The frame of a glass lifter turns by hand on a 45 mm spindle, and this part houses the spindle's two plain bushes. Heights z start at the end nearest the glass.

- Bushes: 53 mm outside, 30 mm long, flanges 64 x 3 mm. One flange bears on z = 0, the other on a seat at z = 100 facing outward.
- Loads: 25 kN at z = 15 and 17 kN the opposite way at z = 85, pane upright.
- Retaining cap: 65.6 mm across, from z = 103.3 to 115.3, with an O-ring of 3 mm cord in a 61 mm groove.
- Dust seal at the glass end: an O-ring of 4 mm cord, 64 mm inside, round the flange there, pressed to 3 mm against the face at z = 0.
- Base plate: 10 mm thick, hole 72.3 mm, flush with z = 0.
- Two ribs, 10 mm thick, welded to the base plate and to the outside: at 90 degrees from z = 10 to 82, at 270 degrees from z = 10 to 92.
- Two lugs pass the sides with inner faces 76 mm apart.
- M6 grease nipple at 300 degrees, feeding the space between the bushes.
- Dusty sites; 200 a year.

The lugs fix the outside at 76 mm. With the 53 mm seat that leaves an 11.5 mm wall, stiff enough to keep the bushes round under 25 kN and deep enough for the M6 nipple. It is turned from S355 hollow bar, which welds readily.

A 72 mm spigot, 10 mm long, drops into the base plate. Its shoulder sets the hub square before welding. The bead round the shoulder is left out for 35 degrees either side of where each lug touches the hub, or the lugs could not sit down on the plate.

Both bush seats are one straight 53 mm bore from z = 0 to 100. I bore it in one pass after the plate and ribs are welded on, so the shrinkage of those welds cannot put the bushes out of line. The lugs are welded to the plate later, so the bore is gauged again before the bushes are pressed in.

The mouth above is 66 mm wide and 14 mm deep, to z = 114. It clears the cap by 0.2 mm all round and squeezes the O-ring by 0.5 mm. Its chamfer leads the ring in.

The nipple's hole enters at z = 50, midway between the bushes.

CAD program (FreeCAD, mm):

```python
"""Hub."""

import math
import FreeCAD as App
import Part
from FreeCAD import Vector

EDGE = 1  # lead-in chamfers
PLATE = 10  # thickness of the base plate, and so the spigot's length
BUSH_D = 53
HUB_D, HUB_SPIGOT, HUB_L, HUB_MOUTH, HUB_MOUTH_DEPTH = 76, 72, 114, 66, 14
GREASE_M = 6
GREASE_ANGLE = 300


def polar(radius, angle):
    return radius * math.cos(math.radians(angle)), radius * math.sin(math.radians(angle))


def half_section(points):
    """(radius, height) corners, to be revolved about z."""
    corners = [Vector(r, 0, z) for r, z in points]
    return Part.Face(Part.makePolygon(corners + corners[:1]))


HUB_OUTSIDE = [(HUB_SPIGOT / 2, 0), (HUB_SPIGOT / 2, PLATE), (HUB_D / 2, PLATE), (HUB_D / 2, HUB_L - EDGE), (HUB_D / 2 - EDGE, HUB_L)]
HUB_FLOOR = HUB_L - HUB_MOUTH_DEPTH
HUB_INSIDE = [(BUSH_D / 2 + EDGE, 0), (BUSH_D / 2, EDGE), (BUSH_D / 2, HUB_FLOOR - EDGE), (BUSH_D / 2 + EDGE, HUB_FLOOR),
              (HUB_MOUTH / 2, HUB_FLOOR), (HUB_MOUTH / 2, HUB_L - 2 * EDGE), (HUB_MOUTH / 2 + EDGE, HUB_L)]

hub = half_section(HUB_OUTSIDE + HUB_INSIDE[::-1]).revolve(Vector(0, 0, 0), Vector(0, 0, 1), 360)

mouth = Vector(*polar(HUB_D / 2, GREASE_ANGLE), HUB_FLOOR / 2)
out = Vector(*polar(1, GREASE_ANGLE), 0)
grease_hole = Part.makeCylinder(GREASE_M / 2, (HUB_D - BUSH_D) / 2 + EDGE, mouth, -out)
hub = hub.cut(grease_hole)

result = hub
Part.show(result)
```
